A pool cleaning robot sucks water and dirt up through two floor inlets. Each needs a one-way closure that keeps the dirt in when the pump stops or the robot is lifted.

- Inlet mouth: 74 x 14 mm, in the flat top of a neck about 86 x 24 mm.
- Datum: the line through two screws, 40 mm apart and centred on the mouth's width. The mouth runs from 9.5 to 23.5 mm in front of it, the neck's top from 4.5 to 28.5 mm.
- A clamp bar, 50 x 8 mm, is centred on that line. Its two round spacers, 5 mm across, stand on a 60 mm wide shelf level with the neck's top and leave a gap of 0.85 mm.
- A filter hangs 27 mm above the neck.
- Flow: about 48 L/min upward through each mouth, at very little pressure.
- Chlorinated water, sand, leaves.
- 100,000 a year.

The closure has to open at almost no pressure and shut on a sandy seat, so I make it a soft sheet that is its own hinge. Silicone stands chlorinated water and stays limp. A flat shape needs only a steel-rule die.

The sheet is 1 mm thick, so the 0.85 mm gap squeezes it by 0.15 mm: enough to hold it without bulging. Two 5.2 mm holes pass the spacers.

It is 84 mm wide, which laps the mouth by 5 mm at each side. It reaches 27.5 mm in front of the screw line, 4 mm past the mouth and still on the neck. Behind the line it runs on 6.5 mm, so the bar grips its full width. The free part in front of the bar is 23.5 mm long, so even upright it clears the filter at 27 mm. Corners are rounded to 4 mm.

The part in FreeCAD (millimetres):

```python
"""Inlet flap."""

import FreeCAD as App
import Part
from FreeCAD import Vector

SOFT_FLAP_T = 1
SOFT_FLAP_L = 34
SOFT_FLAP_HEEL = 6.5
INLET_FLAP_W = 84
BAR_SCREWS = 40
BAR_SPACER = 5


def pair(across, at=(0, 0), along=0):
    return [(at[0] + s * across / 2, at[1] + s * along / 2) for s in (-1, 1)]


width = INLET_FLAP_W

flap = Part.makeBox(width, SOFT_FLAP_L, SOFT_FLAP_T,
                    Vector(-width / 2, SOFT_FLAP_HEEL - SOFT_FLAP_L, 0))
corners = [e for e in flap.Edges if e.BoundBox.ZLength > SOFT_FLAP_T / 2]
flap = flap.makeFillet(4, corners)
for x, y in pair(BAR_SCREWS):
    flap = flap.cut(Part.makeCylinder(BAR_SPACER / 2 + 0.1, SOFT_FLAP_T + 2, Vector(x, y, -1)))

result = flap
Part.show(result)
```
